A conveyor stand has a rectangular frame of steel tubes 40 mm high, with walls of 2 mm, or 3 mm in the front member. We need the piece that joins two tubes at right angles in each inside corner. The tubes can only be reached from outside, and the joint may have to pass 530 N vertically from one tube to the other. The rear cross tube is also twisted about its length, with up to 37 N m at each corner. Nothing should stand proud of the piece's inner faces. There are four corners to a frame, so 1,200 pieces a year.

With access from one side only, the joint is blind riveted: two 4.8 mm rivets in each leg. If two rivets carry the whole 530 N, each presses on a 2 mm tube wall with 265 / (4.8 × 2) = 28 MPa. The twist at the rear is the harder load: the two rivets in the side tube are 22 mm apart, so alone they would take 37 / 0.022 = 1.7 kN each. That corner should be tested.

The piece is a 35 mm length of 50 x 50 x 4 mm S235 angle, sawn, drilled and powder coated. The stock is bright angle with sharp corners.

The rivets sit 18 and 38 mm from the corner and 10 mm apart in height. Flush heads need countersunk seats. These go 1.7 mm deep where they meet the 5 mm holes, so the 4 mm leg keeps 2.3 mm of full hole beneath each head.

The model, in CadQuery:

```python
"""Corner angle."""

import math

import cadquery as cq

RIVET_HOLE = 5
RIVET_HEAD, RIVET_RIM = 10, 0.2  # flush head of ISO 15980
POINT = 0.3  # length of a drill's point, in diameters; it makes the seat for the 120 degree rivet heads
ANGLE_LEG, ANGLE_T, ANGLE_H = 50, 4, 35
RIVETS_A, RIVETS_B = [(18, 10), (38, 0)], [(18, 0), (38, 10)]  # from the corner, and above the middle
SEAT_ANGLE = 2 * math.degrees(math.atan(0.5 / POINT))


def rivet_holes(body, plane, points):
    """Rivet holes into the inner face of a leg, with seats for flush heads."""
    face = cq.Workplane(plane).workplane(offset=ANGLE_T)
    return (
        body.copyWorkplane(face)
        .pushPoints(points)
        .circle(RIVET_HEAD / 2)
        .cutBlind(-RIVET_RIM)
        .copyWorkplane(face.workplane(offset=-RIVET_RIM))
        .pushPoints(points)
        .cskHole(RIVET_HOLE, RIVET_HEAD, SEAT_ANGLE)
    )


angle = (
    cq.Workplane("XY")
    .polyline([
        (0, 0),
        (ANGLE_LEG, 0),
        (ANGLE_LEG, ANGLE_T),
        (ANGLE_T, ANGLE_T),
        (ANGLE_T, ANGLE_LEG),
        (0, ANGLE_LEG),
    ])
    .close()
    .extrude(ANGLE_H / 2, both=True)
)
angle = rivet_holes(angle, "ZX", [(z, d) for d, z in RIVETS_A])
angle = rivet_holes(angle, "YZ", RIVETS_B)

result = angle
```
